This link joins the shoulder and elbow of a 6 kg training robot. Origin on the shoulder axis; z to the elbow axis at 620, x rearward, y along the axes, mm.

- Shoulder reducer: output face y 139, pilot 135, six M14 threads on a 90 circle, one toward the elbow; 8 mm dowel at x −28, z −48.5. Its case with screws is 190 across to y 117, then 160 to y 135.
- Elbow reducer: output face y 104, pilot 105, six M10 on a 64 circle, one on the z line; 8 mm dowel at x −21, z 583.6. Its case is 124 across to y 100; the elbow housing reaches y 87.
- Stop blocks at y 66.5–86.5 strike the link on planes at −4° and 29° (shoulder, radius 102–146) and 155° and 192° (elbow, radius 83–105), from +z toward +x.
- Where this link swings past them, the shoulder housing is 97 in radius to y 85 and the elbow housing 79 to y 87. Farther out, between the stop blocks, they reach y 68 and y 66; beyond a radius of 148, the shoulder housing reaches y 84.
- At zero, a 3 mm gauge key at x 4 fits slots in this link and the shoulder, and a 6 mm gauge pin fits holes in this link and the elbow housing, 88 from the elbow axis at 186°.
- Both reducers run in semi-fluid grease, which is let out through this link. An earth lead ends inside it on an M5 screw.
- A 25 mm hose passes inside, entering and leaving on the +y side. Covers are cut to suit.
- Crash into the blocks: 2,500 N m at the shoulder.
- 300 a year, indoors.

The shoulder lifts this link at every move, so it is a hollow box in A356, sand cast round a core. The core's space is also the hose's way, with two ports on the +y face.

The box runs from y 89 to y 170 and narrows to about 100 mm at the waist. With walls of 8 mm, 2,500 N m gives about 35 MPa there. The front wall thickens toward both hubs, so that the metal freezes toward the risers.

Each hub is bored from the near side to clear the reducer's case, and ends in a pilot seat with an O-ring groove. A radial slot takes the dowel, so the pilot alone centres. The output screws are reached through pockets from the far side and clamp walls of 15 and 16 mm. The two stop dogs are cast on the near face and stand 19 mm high, which puts them in the path of the blocks.

The part in CadQuery (millimetres):

```python
"""Upper arm."""

import math
import cadquery as cq

ARM_L = 620
PITCH = {4: 0.7, 5: 0.8}
TAP_DRILL = {4: 3.3, 5: 4.2}
CLEARANCE = {10: 11, 14: 15.5}
WASHER = {10: (20, 10.5, 2), 14: (28, 15, 2.5)}  # ISO 7089
DRILL_POINT = 140
LEAD = 0.5
REAM_STOCK, REAM_SHORT = 0.2, 0.5  # what the drill leaves for the reamer, and how far short of the drill's cone that stops
GROOVE_W = 2.7
GROOVE_H = 1.5
ZERO_PIN, ZERO_KEY = 6, 3  # at zero, a gauge pin lines this link up with the elbow housing (J3), and a gauge key with the shoulder (J2)
RV40 = dict(d=190, pilot=160, length=76, output=135, out_circle=90, out_screw=14, sump=50, dowel_r=56)
RV20 = dict(d=145, pilot=124, length=65, output=105, out_circle=64, out_screw=10, sump=32, dowel_r=42)
OUTPUT_SCREWS = 6
OUTPUT_SEAT = 3
OUTPUT_DOWEL = 8
OUTPUT_DOWEL_L = 16
J2_GAP = 40
J3_GAP = 26
EARTH_BOSS = 14
SUMP_DEPTH = 3
SHOULDER_R = 97
J2_FACE = 23
J2_ZERO_X = 4  # from the shoulder's axis
ARM_NEAR, ARM_FAR, ARM_WALL, ARM_EDGE, ARM_DRAFT = 89, 170, 8, 5, 1  # y of the two faces, wall, edge radius, and draft in degrees
HUB2_R, HUB3_R = 102, 75
ARM_FRONT, ARM_REAR = ((-57, 50), (-14, 340), (-57, 590)), ((78, 30), (87, 260), (65, 610))
DOG2, DOG3 = (148, -4, 29, 19), (106, 155, 192, 19)  # radius, from and to in degrees, height
ARM_PAD = 2
ARM_FEED = 8, 0, 4  # added inside the front wall at the points of its arc, so that it thickens toward the hubs that feed it
PORT2 = (32, 180)
PORT3 = (30, 480)
PORT_R = 26
ARM_EARTH_AT = (32, 104, 166)
DISC_R = 79
J3_FACE = 13
J3_ZERO_R = 88
J3_ZERO_ANGLE = 186

J2, J3 = (0, 0), (0, ARM_L)  # x and z of the axes
ARM_MID, ARM_FACE = (ARM_NEAR + ARM_FAR) / 2, ARM_FAR + ARM_PAD
J2_OUTPUT_Y, J3_OUTPUT_Y = J2_FACE + J2_GAP + RV40["length"], J3_FACE + J3_GAP + RV20["length"]
J2_WALL, J3_WALL, POCKET2_R, POCKET3_R = 15, 16, 80, 53


def polar(r, angle):
    return r * math.cos(math.radians(angle)), r * math.sin(math.radians(angle))


def about(centre, r, angle):
    """The x and z of a point round a level axis, by its angle from straight up toward the rear."""
    z, x = polar(r, angle)
    return centre[0] + x, centre[1] + z


def side(y, z=0):
    """The workplane for sketches in x and z, at that y; its normal is -y."""
    return cq.Workplane("XZ", origin=(0, y, z))


def turned(*profile, at=(0, 0, 0)):
    """A solid of revolution round a level axis, through (radius, y)."""
    return cq.Workplane("XY", origin=at).polyline(profile).close().revolve(360, (0, 0, 0), (0, 1, 0))


def drill_tip(r):
    return r / math.tan(math.radians(DRILL_POINT / 2))


def tapped(size, thread):
    """The tool for a blind tapped hole that is drilled from +y."""
    r, deep = TAP_DRILL[size] / 2, thread + 2 * PITCH[size]
    return turned((0, 0.5), (size / 2, 0.5), (size / 2, -thread), (r, -thread), (r, -deep), (0, -deep - drill_tip(r)))


def arc_middle(centre, r, start, end):
    return centre + (start + end - centre * 2).normalized() * r


def arc_blend(hub, hub_r, points, way, corner, r):
    """The fillet between a hub and an arc, as three points from the hub to the arc; way is 1 if it lies outside the arc's circle, -1 if inside."""
    hub, corner = cq.Vector(*hub), cq.Vector(*corner)
    arc = cq.Edge.makeThreePointArc(*[cq.Vector(*p) for p in points])
    middle, arc_r = arc.arcCenter(), arc.radius()
    far, reach, apart = hub_r + r, arc_r + way * r, (middle - hub).Length
    u = (middle - hub).normalized()
    along = (apart**2 + far**2 - reach**2) / (2 * apart)
    across = cq.Vector(0, 0, 1).cross(u) * math.sqrt(far**2 - along**2)
    centre = min((hub + u * along + across, hub + u * along - across), key=lambda p: (p - corner).Length)
    start = hub + (centre - hub) * (hub_r / far)
    end = middle + (centre - middle) * (arc_r / reach)
    return start, arc_middle(centre, r, start, end), end


def arm_outline(y):
    front2 = arc_blend(J2, HUB2_R, ARM_FRONT, -1, (-52, 88), 110)
    rear2 = arc_blend(J2, HUB2_R, ARM_REAR, 1, (86, 55), 120)
    front3 = arc_blend(J3, HUB3_R, ARM_FRONT, -1, (-48, 560), 60)
    rear3 = arc_blend(J3, HUB3_R, ARM_REAR, 1, (71, 590), 120)
    return (
        side(y)
        .moveTo(front2[0].x, front2[0].y)
        .threePointArc((0, -HUB2_R), rear2[0])
        .threePointArc(rear2[1], rear2[2])
        .threePointArc(ARM_REAR[1], rear3[2])
        .threePointArc(rear3[1], rear3[0])
        .threePointArc((0, ARM_L + HUB3_R), front3[0])
        .threePointArc(front3[1], front3[2])
        .threePointArc(ARM_FRONT[1], front2[2])
        .threePointArc(front2[1], front2[0])
        .close()
    )


def keyhole(y, hub, hub_r, root, port, r=40):
    """A circle round the hub, and a belt from the root to the port, with fillets between them."""
    hub, root, port = cq.Vector(*hub), cq.Vector(*root), cq.Vector(*port)
    root_r, port_r = PORT_R + 20, PORT_R + 14
    u = (port - root).normalized()
    lean = (root_r - port_r) / (port - root).Length
    across = cq.Vector(0, 0, 1).cross(u) * math.sqrt(1 - lean**2)
    sides = []
    for out in (u * lean + across, u * lean - across):
        tip = port + out * port_r
        along = (tip - root - out * root_r).normalized()
        w = root + out * (root_r + r) - hub
        t = math.sqrt(w.dot(along) ** 2 - w.dot(w) + (hub_r + r) ** 2) - w.dot(along)
        centre = hub + w + along * t
        start, end = hub + (centre - hub) * (hub_r / (hub_r + r)), centre - out * r
        sides.append((start, arc_middle(centre, r, start, end), end, tip))
    left, right = sides
    return (
        side(y)
        .moveTo(left[0].x, left[0].y)
        .threePointArc(left[1], left[2])
        .lineTo(left[3].x, left[3].y)
        .threePointArc(port + u * port_r, right[3])
        .lineTo(right[2].x, right[2].y)
        .threePointArc(right[1], right[0])
        .threePointArc(hub - u * hub_r, left[0])
        .close()
    )


def cover_outlines(y):
    return keyhole(y, J2, POCKET2_R + 14, (20, 30), PORT2), keyhole(y, J3, POCKET3_R + 14, (10, ARM_L - 12), PORT3)


def sector(centre, inner, outer, start, end, y):
    a, b = ([about(centre, r, angle) for angle in (start, (start + end) / 2, end)] for r in (inner, outer))
    return side(y).moveTo(*a[0]).threePointArc(a[1], a[2]).lineTo(*b[2]).threePointArc(b[1], b[0]).close()


def arm_outside():
    half = ARM_MID - ARM_NEAR
    arm = (
        arm_outline(ARM_MID)
        .extrude(half, taper=ARM_DRAFT)
        .union(arm_outline(ARM_MID).extrude(-half, taper=ARM_DRAFT))
        .faces("<Y or >Y")
        .edges()
        .fillet(ARM_EDGE)
    )
    for pad in cover_outlines(ARM_FAR - 1):
        arm = arm.union(pad.extrude(-1 - ARM_PAD, taper=2))
    for centre, inner, (outer, start, end, height) in ((J2, SHOULDER_R + 4, DOG2), (J3, DISC_R + 3, DOG3)):  # stop dogs
        arm = arm.union(sector(centre, inner, outer, start, end, ARM_NEAR + 1).extrude(height + 1, taper=2))
    return arm


def arm_room():
    """The box between the hubs, round the earth boss."""
    wall, low, high = ARM_WALL + 0.7, HUB2_R + 4, ARM_L - HUB3_R - 2
    front = [(x + wall + more, z) for (x, z), more in zip(ARM_FRONT, ARM_FEED)]
    rear = [(x - wall, z) for x, z in ARM_REAR]
    between = cq.Workplane().box(200, 400, high - low).translate((0, ARM_MID, (low + high) / 2))
    boss = turned((0, -9), (EARTH_BOSS / 2 + 1, -9), (EARTH_BOSS / 2, 0), (0, 0), at=ARM_EARTH_AT)
    return (
        side(ARM_FAR - ARM_WALL - 1)
        .moveTo(*front[0])
        .threePointArc(front[1], front[2])
        .lineTo(*rear[2])
        .threePointArc(rear[1], rear[0])
        .close()
        .extrude(ARM_FAR - ARM_NEAR - 2 * ARM_WALL - 1)
        .intersect(between)
        .edges()
        .fillet(4)
        .cut(boss)
    )


arm = arm_outside().cut(arm_room())

for x, z in (PORT2, PORT3):
    arm = arm.cut(turned((0, -12), (PORT_R, -12), (PORT_R - 0.03 * 13, 1), (0, 1), at=(x, ARM_FACE, z)))

# bores for the gearboxes
arm = arm.copyWorkplane(side(ARM_NEAR)).circle(RV40["d"] / 2 + 1).cutBlind(-30)
arm = arm.copyWorkplane(side(ARM_NEAR)).circle(RV40["pilot"] / 2 + 2).cutBlind(-(J2_OUTPUT_Y - OUTPUT_SEAT - ARM_NEAR))
arm = arm.copyWorkplane(side(ARM_NEAR, ARM_L)).circle(RV20["pilot"] / 2 + 2).cutBlind(-(J3_OUTPUT_Y - OUTPUT_SEAT - ARM_NEAR))

for unit, z, face, wall, pocket_r in ((RV40, 0, J2_OUTPUT_Y, J2_WALL, POCKET2_R), (RV20, ARM_L, J3_OUTPUT_Y, J3_WALL, POCKET3_R)):
    floor = face + wall + 2
    drain = wall + 2 - SUMP_DEPTH

    # the pocket for the screws' heads, and the sump
    top = ARM_FACE + 1 - floor
    pocket = turned((0, 0), (pocket_r, 0), (pocket_r - 0.03 * top, top), (0, top), at=(0, floor, z)).faces("<Y").edges().fillet(5)
    sump_r = unit["sump"] / 2
    sump = turned((0, 0), (sump_r, 0), (sump_r + 0.5, -12), (0, -12), at=(0, floor - drain, z)).faces(">Y").edges().fillet(2)
    arm = arm.cut(pocket).cut(sump)

    # pilot recess, the O-ring's groove at its rim, and a radial slot for the output's dowel
    r = unit["output"] / 2
    seat = turned(
        (0, -OUTPUT_SEAT), (r + LEAD, -OUTPUT_SEAT), (r, LEAD - OUTPUT_SEAT), (r, GROOVE_H),
        (r - GROOVE_W, GROOVE_H), (r - GROOVE_W, 0), (0, 0), at=(0, face, z),
    )
    dowel_angle = 270 - 180 / OUTPUT_SCREWS
    arm = (
        arm.cut(seat)
        .copyWorkplane(side(face, z))
        .pushPoints([polar(unit["dowel_r"], dowel_angle)])
        .slot2D(OUTPUT_DOWEL + 2, OUTPUT_DOWEL, dowel_angle)
        .cutBlind(-(OUTPUT_DOWEL_L / 2 + 1))
    )

    # spot faces and holes for the output's screws, and the drain
    for d, depth in ((WASHER[unit["out_screw"]][0] + 2, 2), (CLEARANCE[unit["out_screw"]], wall + 2)):
        arm = (
            arm.copyWorkplane(side(floor, z))
            .polarArray(unit["out_circle"] / 2, 90, 360, OUTPUT_SCREWS)
            .circle(d / 2)
            .cutBlind(depth)
        )
    arm = arm.copyWorkplane(side(floor, z)).circle(10 / 2).cutBlind(drain)

# zero slot and zero hole in the stop dogs
arm = (
    arm.copyWorkplane(side(ARM_NEAR - DOG2[3]))
    .pushPoints([(J2_ZERO_X, (SHOULDER_R + DOG2[0]) / 2 + 2)])
    .slot2D(DOG2[0] - SHOULDER_R + ZERO_KEY, ZERO_KEY, 90)
    .cutBlind(-2)
)
x, z = about(J3, J3_ZERO_R, J3_ZERO_ANGLE)
pin_r, drill_r = ZERO_PIN / 2, (ZERO_PIN - REAM_STOCK) / 2
arm = arm.cut(turned(
    (0, -0.5), (pin_r, -0.5), (pin_r, 12), (drill_r, 12), (drill_r, 12 + REAM_SHORT),
    (0, 12 + REAM_SHORT + drill_tip(drill_r)), at=(x, ARM_NEAR - DOG3[3], z),
))

# taps for the earth and the covers
arm = arm.cut(tapped(5, 8.5).translate(ARM_EARTH_AT))
SHOULDER_COVER_TAPS = [about(J2, POCKET2_R + 7, a) for a in (70, 150, 230, 310)] + [about(PORT2, PORT_R + 7, a) for a in (-50, 70)]
ELBOW_COVER_TAPS = [about(J3, POCKET3_R + 7, a) for a in (-130, -50, 30, 110)] + [about(PORT3, PORT_R + 7, a) for a in (110, 230)]
cover_tap = tapped(4, 6)
for x, z in SHOULDER_COVER_TAPS + ELBOW_COVER_TAPS:
    arm = arm.cut(cover_tap.translate((x, ARM_FACE, z)))

result = arm
```
